A truck's driven wheel has to turn around its own gearbox for lack of width, and a fixed hollow axle carries both. All distances run outward from the face of the arm plate that holds it. The plate is 12.7 mm thick, has a 68 mm bore and takes six M6 screws from behind on an 86 mm circle. The gearbox is 60 mm in diameter. Its output face lies at 46.3 mm, with a 40 x 3 mm spigot, four M5 threads on a 52 mm circle and a 14 mm shaft that drives the wheel's end cap. The wheel runs on two 70 x 90 x 10 mm bearings that start at 9.3 and 36.3 mm, held by a circlip over a 1.52 mm washer. Its inner edge turns at 8.3 mm and its end cap at 56.3 mm. It carries 2.3 kN at 33 mm. Two per truck, 600 a year.

The gearbox's 60 mm and the bearings' 70 mm leave a tube wall of only 4.5 mm. That is plenty: 2.3 kN at the wheel's middle gives about 55 N·m where the thin tube begins, or under 4 MPa. C45 is chosen for its threads and seats. Everything is round about one axis, so the piece is turned from a billet.

A flange of 98 x 7.3 mm stays 1 mm clear of the turning wheel and holds the six threads. Behind it, a 5 mm spigot centres the spindle in the plate. A 76 mm shoulder stops the first bearing.

The outer end is a 9 mm wall with a recess for the gearbox's spigot. The gearbox screws are countersunk there, because the cap turns 1 mm away. The groove for the 70 mm circlip lies over this wall and not over the thin tube, so it weakens nothing.

The part in build123d (millimetres):

```python
"""Spindle."""

import math
from build123d import *

T_LID = 1.52
T_ARM = 12.7
LEAD_IN = 0.5
CLEAR = {3: 3.4, 4: 4.5, 5: 5.5, 6: 6.6, 8: 9}
SINK = 2.24  # ISO 10642 head, in thread diameters
DOWN = (Align.CENTER, Align.CENTER, Align.MAX)
GEAR_D = 60
GEAR_L = 60
GEAR_SPIGOT = 40
GEAR_PCD = 52
WHEEL_BEARING, BEARING_PITCH, BEARING_Y, INNER_SHOULDER = (70, 90, 10), 27, 206, 76  # ISO 15 6814
ROCKER_Y = 184
SPINDLE_Y, SPINDLE_FLANGE, SPINDLE_T, SPINDLE_PCD, SPINDLE_SPIGOT, SPINDLE_END = ROCKER_Y + T_ARM, 98, 7.3, 86, 68, 9
TRAVEL_GEAR_Y = ROCKER_Y - 1 + GEAR_L
SPINDLE_PILOT = 5


def bore(d, depth):
    """A flat-bottomed hole down from the current locations."""
    Cylinder(d / 2, depth, align=DOWN, mode=Mode.SUBTRACT)


def sunk(d, mouth, depth):
    """A hole with a 90 degree countersink."""
    bore(d, depth)
    Cone(d / 2, mouth / 2, (mouth - d) / 2, align=DOWN, mode=Mode.SUBTRACT)


def screw_seat(m, depth):
    sunk(CLEAR[m], SINK * m, depth)


def turned(*points):
    """A piece revolved about Z from (diameter, z) corners."""
    with BuildPart() as piece:
        with BuildSketch(Plane.XZ):
            Polygon(*[(d / 2, z) for d, z in points], align=None)
        revolve(axis=Axis.Z)
    return piece.part


def ring_of(pcd, count, start=0):
    return [(pcd / 2 * math.cos(math.radians(start + 360 * k / count)), pcd / 2 * math.sin(math.radians(start + 360 * k / count))) for k in range(count)]


GEAR_HOLES = ring_of(GEAR_PCD, 4, 45)
SPINDLE_HOLES = ring_of(SPINDLE_PCD, 6)
SPINDLE_SEAT, SPINDLE_FACE = BEARING_Y - SPINDLE_Y, TRAVEL_GEAR_Y - SPINDLE_Y
SPINDLE_GROOVE, SPINDLE_L = SPINDLE_SEAT + BEARING_PITCH + WHEEL_BEARING[2] + T_LID + 0.05, SPINDLE_FACE + SPINDLE_END

seat, spigot = WHEEL_BEARING[0] - 0.02, SPINDLE_SPIGOT - 0.04
with BuildPart() as spindle:
    add(turned((GEAR_D + 1, -SPINDLE_PILOT), (spigot - 1, -SPINDLE_PILOT), (spigot, LEAD_IN - SPINDLE_PILOT), (spigot, 0), (SPINDLE_FLANGE, 0), (SPINDLE_FLANGE, SPINDLE_T), (INNER_SHOULDER, SPINDLE_T), (INNER_SHOULDER, SPINDLE_SEAT), (seat, SPINDLE_SEAT),
               (seat, SPINDLE_GROOVE), (67, SPINDLE_GROOVE), (67, SPINDLE_GROOVE + 2.65), (seat, SPINDLE_GROOVE + 2.65), (seat, SPINDLE_L - 1), (seat - 2, SPINDLE_L),  # DIN 471 70 x 2.5
               (32, SPINDLE_L), (32, SPINDLE_FACE + 3.5), (GEAR_SPIGOT + 0.03, SPINDLE_FACE + 3.5), (GEAR_SPIGOT + 0.03, SPINDLE_FACE + 0.5), (GEAR_SPIGOT + 1, SPINDLE_FACE), (GEAR_D + 1, SPINDLE_FACE)))
    with Locations(*[(x, y, SPINDLE_T) for x, y in SPINDLE_HOLES]):
        bore(6, SPINDLE_T)
    with Locations(*[(x, y, SPINDLE_L) for x, y in GEAR_HOLES]):
        screw_seat(5, SPINDLE_END)

result = spindle.part
```
